A robot's upper body, about 6 kg, turns on a 100 x 116 x 8 mm four-point bearing, and this part holds the inner race above the chassis. Take z 0 as the chassis' top face: the plate is 5 mm thick with a 46.2 mm central hole and six M5 screws from below on an 80 circle, and the race lies from z 24 to 32, under a 2 mm clamp ring with six M3 screws on a 92 circle. A belt-driven ring with a 113 mm bore turns outside it, a 6 mm cable twists on the axis, and an angle sensor and a cable anchor need M3 threads inside, 26 to 29 mm from the axis. It must bear 6.7 N m of tilting and, 46 mm from the axis, a 4 mm stop pin that meets 3.2 N m; 20 are made a year.

Everything here is concentric, so it is turned from 6061-T6, then drilled and tapped in a jig.

- A 46 mm pilot, 2 mm deep, centres it in the chassis.
- The race sits on a 99.97 mm diameter against a 103 mm shoulder. The shoulder supports only the inner race and leaves 5 mm to the turning ring.
- The top stops at z 31.8, so the race stands 0.2 proud and the clamp ring presses on it, not on the pedestal.
- The floor is 14 mm thick. An M5 hole with 10 mm of thread needs about 13.4 mm with its drill point, so it stays blind.
- Above the floor an 84 mm bore gives room for sensor and anchor and leaves an 8 mm wall for the M3 threads. A 40 mm bore passes the cable.
- The stop pin is pressed into a reamed hole in the wall. It takes 3.2 / 0.046 = 70 N.

The model, in FreeCAD:

```python
"""Pedestal. It stands on z = 0."""

import math
import FreeCAD as App
import Part
from FreeCAD import Vector

PITCH = {2: 0.4, 2.5: 0.45, 3: 0.5, 4: 0.7, 5: 0.8, 6: 1, 8: 1.25, 22: 1}
TAP_DRILL = {2: 1.6, 3: 2.5, 4: 3.3, 5: 4.2, 6: 5, 8: 6.8}
LEAD = 0.5  # lead-in chamfers
SLIP = 0.03
PIN_PRESS = 0.03
M3_THREAD = 8
PEDESTAL_THREAD = 10
YAW_BEARING = (100, 116, 8)
CHASSIS_Z = 79
CHASSIS_T = 5
CHASSIS_TOP = CHASSIS_Z + CHASSIS_T
PEDESTAL_D, PEDESTAL_ROOM, PEDESTAL_BORE, PEDESTAL_FLOOR, PEDESTAL_PILOT, PEDESTAL_PCD = 103, 84, 40, 14, 46, 80
YAW_BEARING_Z = 108
YAW_TOP = YAW_BEARING_Z + YAW_BEARING[2]
INNER_RING_PCD = 92
NIP = 0.2  # each race stands this far above its seat, so that its ring clamps it
YAW_PIN_D = 4
YAW_PIN_Z = 104
ANCHOR_X = 26
SENSOR_HOLES = [(1.5, 7), (1.5, -7)]
SENSOR_CHIP_X = -7.5
SENSOR_STAND = 6
SENSOR_R = 18.5  # of the chip beside a ring magnet, where its field is 54 mT radial and 34 mT tangential


def polar(radius, degrees):
    return radius * math.cos(math.radians(degrees)), radius * math.sin(math.radians(degrees))


def turned(profile):
    """A round body from its (radius, z) corners."""
    points = [Vector(r, 0, z) for r, z in profile]
    face = Part.Face(Part.makePolygon(points + points[:1]))
    body = face.revolve(Vector(0, 0, 0), Vector(0, 0, 1), 360)
    return Part.makeSolid(body.Shells[0])


def circle_of(diameter, count, start=0):
    return [polar(diameter / 2, start + k * 360 / count) for k in range(count)]


def moved(points, place):
    return [tuple(place.multVec(Vector(*point, 0)))[:2] for point in points]


def drill_depth(d, thread):
    return round(thread + 2 * PITCH[d] + 0.5, 1)


def tapped(d, thread):
    """A blind tapped hole down from z = 0, with the drilled hole and point under it."""
    core, depth = TAP_DRILL[d] / 2, drill_depth(d, thread)
    return turned([(0, 0), (d / 2, 0), (d / 2, -thread), (core, -thread), (core, -depth), (0, -depth - 0.6 * core)])


FLIP = App.Rotation(Vector(1, 0, 0), 180)
YAW_SENSOR = App.Placement(Vector(0, 0, 0), App.Rotation(Vector(0, 0, 1), 180)) * App.Placement(
    Vector(SENSOR_R - SENSOR_CHIP_X, 0, CHASSIS_TOP + PEDESTAL_FLOOR + SENSOR_STAND), App.Rotation())
YAW_PIN = (INNER_RING_PCD / 2, 0)

seat, top, bore, room = YAW_BEARING_Z - CHASSIS_TOP, YAW_TOP - NIP - CHASSIS_TOP, PEDESTAL_BORE / 2, PEDESTAL_ROOM / 2
inside, pilot = (YAW_BEARING[0] - SLIP) / 2, PEDESTAL_PILOT / 2
pedestal = turned([(bore, -2), (pilot - LEAD, -2), (pilot, LEAD - 2), (pilot, 0), (PEDESTAL_D / 2, 0), (PEDESTAL_D / 2, seat), (inside, seat), (inside, top - LEAD), (inside - LEAD, top),
                   (room, top), (room, PEDESTAL_FLOOR), (bore + LEAD, PEDESTAL_FLOOR), (bore, PEDESTAL_FLOOR - LEAD)])

holes = []
for at in circle_of(PEDESTAL_PCD, 6):
    holes.append(tapped(5, PEDESTAL_THREAD).transformed(App.Placement(Vector(*at, 0), FLIP).toMatrix()))
for at in circle_of(INNER_RING_PCD, 6, 30):
    holes.append(tapped(3, M3_THREAD).translated(Vector(*at, top)))
for at in [*moved(SENSOR_HOLES, YAW_SENSOR), (ANCHOR_X, 0)]:
    holes.append(tapped(3, M3_THREAD).translated(Vector(*at, PEDESTAL_FLOOR)))
holes.append(Part.makeCylinder((YAW_PIN_D - PIN_PRESS) / 2, YAW_TOP - YAW_PIN_Z + 1, Vector(*YAW_PIN, top), Vector(0, 0, -1)))

result = pedestal.cut(holes)
Part.show(result)
```
